Please design the small sprocket of a bridge's travel drive. It goes on a gearmotor shaft 30 mm in diameter that projects 60 mm from a 40 mm shoulder, with a key 8 x 7 x 50. The shaft gives 280 N m at 23.3 rpm and 420 N m at peak.

The chain is ISO 606 12B (pitch 19.05 mm), and the wheel's sprocket has 31 teeth. The wheel should turn at 12.5 to 13.2 rpm. The chain's centreline is 5.5 mm out from the shoulder, and a guard's inside face is 66 mm out. The drive reverses many times a day in damp air, so the sprocket must not creep along the shaft. 24 a year.

Seventeen teeth give 23.3 x 17 / 31 = 12.8 rpm; sixteen or eighteen would miss the range. On the pitch radius of 51.8 mm, 280 N m pulls the chain with 5.4 kN.

The key decides hub and material. At the shaft's surface the force is 18.7 kN, on about 42 mm of straight key standing 3 mm into the hub: 148 MPa, and 222 at peak, reversing. So the hub runs the full 56 mm length and the steel is 42CrMo4.

The 11 mm tooth ring is at the shoulder end, on the chain line, which keeps the pull close to the motor's bearing. The 60 mm hub points outward, inside the guard. A radial hole for an M10 set screw, a quarter turn from the keyway, locks it endways. The blank is turned, the tooth gaps milled and the keyway broached.

CAD program (FreeCAD, mm):

```python
"""Travel sprocket. Z runs from the hub's outer end in toward the motor; the shaft's shoulder is at z = 56."""

import math
import FreeCAD as App
import Part
from FreeCAD import Vector

CHAMFER, BORE_CHAMFER, ROOT = 1, 1.5, 1
KEYS = {30: (8, 7, 4), 45: (14, 9, 5.5), 50: (14, 9, 5.5), 55: (16, 10, 6), 60: (18, 11, 7), 65: (18, 11, 7)}  # DIN 6885: width, height, depth in the shaft
KEY_ROOM = 0.3
PITCH, ROLLER, TOOTH = 19.05, 12.07, 11  # chain 12B
TEETH, BORE, HUB, LENGTH = 17, 30, 60, 56
PITCH_RADIUS = PITCH / 2 / math.sin(math.pi / TEETH)
Z_AXIS = Vector(0, 0, 1)


def turned(steps):
    """A stepped round with chamfered edges and a radius at each shoulder."""
    start, (hub, shoulder), (rim, end) = steps
    r, R, c = hub / 2, rim / 2, CHAMFER
    outline = Part.makePolygon([Vector(x, 0, z) for x, z in [
        (r + ROOT, shoulder),
        (R - c, shoulder),
        (R, shoulder + c),
        (R, end - c),
        (R - c, end),
        (0, end),
        (0, start),
        (r - c, start),
        (r, start + c),
        (r, shoulder - ROOT),
    ]])
    k = ROOT * (1 - math.sqrt(0.5))
    root = Part.Arc(
        Vector(r, 0, shoulder - ROOT),
        Vector(r + k, 0, shoulder - k),
        Vector(r + ROOT, 0, shoulder),
    ).toShape()
    return Part.Face(Part.Wire(outline.Edges + [root])).revolve(Vector(), Z_AXIS, 360)


def bore(d, start, end):
    r, c = d / 2, BORE_CHAMFER
    profile = [(0, start), (r + c, start), (r, start + c), (r, end - c), (r + c, end), (0, end), (0, start)]
    outline = Part.makePolygon([Vector(x, 0, z) for x, z in profile])
    return Part.Face(outline).revolve(Vector(), Z_AXIS, 360)


def keyway_top(d):
    _, height, depth = KEYS[d]
    return d / 2 - depth + height + KEY_ROOM


def keyway(d, start, end):
    width = KEYS[d][0]
    return Part.makeBox(keyway_top(d), width, end - start, Vector(0, -width / 2, start))


def tooth_gap():
    """ISO 606 gap on the +x axis, through the width of the teeth."""
    half = math.radians(65 - 45 / TEETH)
    seat, flank = 0.505 * ROLLER, 0.12 * ROLLER * (TEETH + 2)
    out = half - 0.85 * ROLLER / flank
    x, y = PITCH_RADIUS - seat * math.cos(half), seat * math.sin(half)
    cx, cy = x - flank * math.cos(half), y + flank * math.sin(half)

    def on_flank(angle, side):
        return Vector(cx + flank * math.cos(angle), side * (cy - flank * math.sin(angle)), LENGTH - TOOTH)

    middle = (half + out) / 2
    upper_end, upper_seat = on_flank(out, 1), on_flank(half, 1)
    lower_end, lower_seat = on_flank(out, -1), on_flank(half, -1)
    tip = Vector(upper_end.x + seat, 0, LENGTH - TOOTH)
    outline = Part.Wire([
        Part.Arc(upper_end, on_flank(middle, 1), upper_seat).toShape(),
        Part.Arc(upper_seat, Vector(PITCH_RADIUS - seat, 0, LENGTH - TOOTH), lower_seat).toShape(),
        Part.Arc(lower_seat, on_flank(middle, -1), lower_end).toShape(),
        Part.LineSegment(lower_end, tip).toShape(),
        Part.LineSegment(tip, upper_end).toShape(),
    ])
    return Part.Face(outline).extrude(Vector(0, 0, TOOTH))


def sprocket():
    rim = round(2 * PITCH_RADIUS + 0.8 * ROLLER)
    wheel = turned((0, (HUB, LENGTH - TOOTH), (rim, LENGTH)))
    gap = tooth_gap()
    for i in range(TEETH):
        wheel = wheel.cut(gap.rotated(Vector(), Z_AXIS, 360 * i / TEETH))
    return wheel.cut(bore(BORE, 0, LENGTH)).cut(keyway(BORE, 0, LENGTH))


def make_travel_sprocket():
    hub_screw = (LENGTH - TOOTH) / 2 - 2
    return sprocket().cut(Part.makeCylinder(5, HUB, Vector(0, 0, hub_screw), Vector(0, 1, 0)))


result = make_travel_sprocket()
Part.show(result)
```
